A drone's battery is strapped up against the underside of its metal frame plate. Something has to stop it sliding and keep the plate's edges off its soft wrapping. That's this part, 500 a year.

Positions from the craft's centre, x left, y toward the tail, in mm:
- The battery is 35 wide, 26 high and 135 g, from y = −39 to 35.
- Four screw heads, 6.72 across and flush with the plate, sit at (±15.25, −12.25) and (±15.25, 18.25). They must stay reachable with a key once the battery is off.
- The plate has an open window over x ±10, y −17 to 20.
- The strap, 20 wide, passes outside the battery at y = 3.

At full throttle the craft accelerates upward at about 65 m/s², so the battery, with its own weight, drags on its strap with 10 N. Hard landings push it up against the plate.

Grip and cushioning call for rubber, and a flat outline can be cut straight from 2 mm sheet with no tooling. The pad sticks to the plate, so it stays put when the battery is changed.

It is 35 mm wide, like the battery, and runs from y = −38 to 27, which supports most of the pack's length. Corners have a 3 mm radius.

Four notches, 8 mm wide, run in from the long edges to the screw heads. They leave 0.6 mm round each head, so a key gets in without peeling the pad. They are open because the pad's edge is only 2.25 mm from each screw's axis, less than a head's radius, so a closed hole would break through it.

The middle is cut out to match the plate's window, which saves about 1.7 g. That leaves only 1.25 mm of rubber between each notch and the cut-out, so the pad needs care until it is stuck down.

The model, in build123d:

```python
"""Battery pad. Its notches leave the stack screws' heads free."""

import math
from build123d import *

BATTERY_R = 3
PAD_T, PAD_W, PAD_YS, PAD_NOTCH_D = 2, 35, (-38, 27), 8
STACK_Y, STACK_PITCH = 3, 30.5  # the 30.5 x 30.5 M3 flight stack pattern
WINDOW_R = 2.5
MIDDLE_WINDOW = (-10, 10, -17, 20)
STACK_HOLES = [(sx * STACK_PITCH / 2, sy * STACK_PITCH / 2) for sx in (1, -1) for sy in (1, -1)]
STACK_SCREWS = [(x, STACK_Y + y) for x, y in STACK_HOLES]


def patch(sides, radius, z=0):
    """A rectangle x0, x1, y0, y1 with round corners."""
    x0, x1, y0, y1 = sides
    with BuildSketch(Plane.XY.offset(z)) as shape:
        with Locations(((x0 + x1) / 2, (y0 + y1) / 2)):
            RectangleRounded(x1 - x0, y1 - y0, radius)
    return shape.sketch


with BuildPart() as pad:
    with BuildSketch():
        add(patch((-PAD_W / 2, PAD_W / 2, *PAD_YS), BATTERY_R))
        add(patch(MIDDLE_WINDOW, WINDOW_R), mode=Mode.SUBTRACT)
        with Locations(*[(x + math.copysign(PAD_NOTCH_D / 2, x), y) for x, y in STACK_SCREWS]):
            SlotCenterToCenter(PAD_NOTCH_D, PAD_NOTCH_D, mode=Mode.SUBTRACT)
    extrude(amount=PAD_T)

result = pad.part
```
